- Presses a rubber sealing lip evenly against the back of a vacuum nozzle.
- Datum: middle of the nozzle's rear face, at floor level.
- Lip: 2 mm rubber, 314 mm long, from 1 to 27 mm above the floor. Its lower part must bend freely as it drags on carpet.
- The nozzle's mouth edge is 8 mm up and its top 28 mm up.
- Four 2.9 mm tapping screws, 20 mm up, at ±45 and ±135 mm along the nozzle.
- Suction up to 5 kPa pulls the lip inward.
- A magnetic guide sensor stands 28 mm behind the nozzle's face; nothing here may disturb it.
- Carpet dust, indoors.
- 20 needed a year.

Screws 90 mm apart would pinch the rubber and let it pucker between them. A flat strip spreads their force over the lip's full 314 mm.

The magnetic sensor rules out ordinary steel, so the strip is 1.5 mm aluminium. It is laser-cut and needs no fold.

It is 14 mm high and centred on the screws, so it covers the lip from 13 to 27 mm. The lowest 12 mm of rubber stay free to bend. Below the mouth, suction loads the lip with only 314 × 7 × 0.005 = 11 N, shared by four screws.

The holes are 3.4 mm, which gives the 2.9 mm screws 0.25 mm of room all round. Corners have a 2 mm radius.

The model, in build123d:

```python
"""Lip clamp, drawn lying flat.

x runs along the nozzle and y is the height above the floor. z points astern from the side that bears on the lip, 2 mm behind the nozzle's rear face.
"""

import math
from build123d import *

SKIN = 1.5
NOZZLE_W = 320
LIP_SCREW_Z = 20
LIP_SCREW_Y = (-135, -45, 45, 135)
CLEAR = {3: 3.4, 4: 4.5, 5: 5.5, 6: 6.6, 8: 9}
HANGING = (Align.CENTER, Align.CENTER, Align.MAX)
UP = (0, 0, 1)
ASTERN = (1, 0, 0)


def facing(point, z=UP, x=None):
    """A place whose z axis points the given way."""
    return Plane(origin=point, x_dir=x, z_dir=z).location


def level(points, z, way=UP):
    return [facing((x, y, z), way, ASTERN) for x, y in points]


def outline(points, radii=None, plane=Plane.XY):
    """A polygon; radii rounds the corners that it names by their index."""
    area = sum(a[0] * b[1] - a[1] * b[0] for a, b in zip(points, [*points[1:], points[0]]))
    with BuildSketch(plane) as sketch:
        Polygon(*(points if area > 0 else points[::-1]), align=None)
        for radius in set((radii or {}).values()):
            vertices = sketch.vertices()
            fillet([min(vertices, key=lambda v: math.dist((v.X, v.Y), points[k])) for k in radii if radii[k] == radius], radius)
    return sketch.sketch


def rectangle(x0, x1, y0, y1, r=0, plane=Plane.XY):
    return outline([(x0, y0), (x1, y0), (x1, y1), (x0, y1)], dict.fromkeys(range(4), r) if r else None, plane)


def holes(d, seats, depth=10):
    """Plain holes that start just above their seats."""
    with Locations(*[at * Pos(0, 0, 0.5) for at in seats]):
        Cylinder(d / 2, depth + 0.5, align=HANGING, mode=Mode.SUBTRACT)


def block(x0, x1, y0, y1, z0, z1, r=0, mode=Mode.ADD):
    extrude(rectangle(x0, x1, y0, y1, r, Plane.XY.offset(z0)), z1 - z0, dir=UP, mode=mode)


with BuildPart() as p:
    block(-NOZZLE_W / 2 + 3, NOZZLE_W / 2 - 3, LIP_SCREW_Z - 7, LIP_SCREW_Z + 7, 0, SKIN, 2)
    holes(CLEAR[3], level([(y, LIP_SCREW_Z) for y in LIP_SCREW_Y], SKIN))

result = p.part
```
